A 14 kg battery slides into a trolley through a framed opening, and two catches on its back must hold it home against 3 g, about 206 N each, yet let it out without tools. Each catch has an M5 thread in the battery's back; measured outward from it, the battery's flat back ends at 19 mm, the opening's edge is at 26 mm, and a recess behind the frame reaches to 35 mm. The recess runs from 8 mm below the thread to 35 mm above it, and leaves 4.2 mm between the battery's back and the frame, widening by 2 mm toward its top. The place is dry, behind a door; 40 catches a year.

A turn-button is the simplest catch here: half a turn swings it clear of the opening, and the thumb screw that it turns on also clamps it.

It is a flat slot shape, 42 × 16 mm, laser-cut from 4 mm stainless sheet and tumbled so that its edges are kind to fingers. At 4 mm it slips behind the frame with 0.2 mm to spare. Its tip reaches 34 mm from the screw, which puts 8 mm behind the frame's edge.

The battery's own back supports it out to 19 mm, so only the last stretch bends. With the frame's push at 30 mm, 206 N × 11 mm on a section of 16 × 4² / 6 = 43 mm³ gives 53 MPa, well within 304.

Round ends let it swing without a corner catching. The 5.2 mm hole turns freely on the M5 screw.

The model, in build123d:

```python
"""Battery keeper. A turn-button on the battery's back. It drops behind the door frame's jamb and its thumb screw clamps it: 53 MPa when the battery pulls with 3 g"""

from build123d import *

KEEPER_REACH = 26
KEEPER_W = 16
KEEPER_T = 4
Z = Vector(0, 0, 1)
CUT = Mode.SUBTRACT


def facing(point, way, across=None):
    """A place whose z axis points along way."""
    return Location(Plane(point, x_dir=across, z_dir=way))


def rods(points, way, d, length, mode=Mode.ADD):
    with Locations(*[facing(p, way) for p in points]):
        Cylinder(d / 2, length, align=(Align.CENTER, Align.CENTER, Align.MIN), mode=mode)


def holes(points, way, d, depth):
    rods(points, way, d, depth, CUT)


with BuildPart() as part:
    with BuildSketch():
        SlotCenterPoint((KEEPER_REACH / 2, 0), (KEEPER_REACH, 0), KEEPER_W)
    extrude(amount=KEEPER_T)
    holes([(0, 0, 0)], Z, 5.2, KEEPER_T)

result = part.part
```
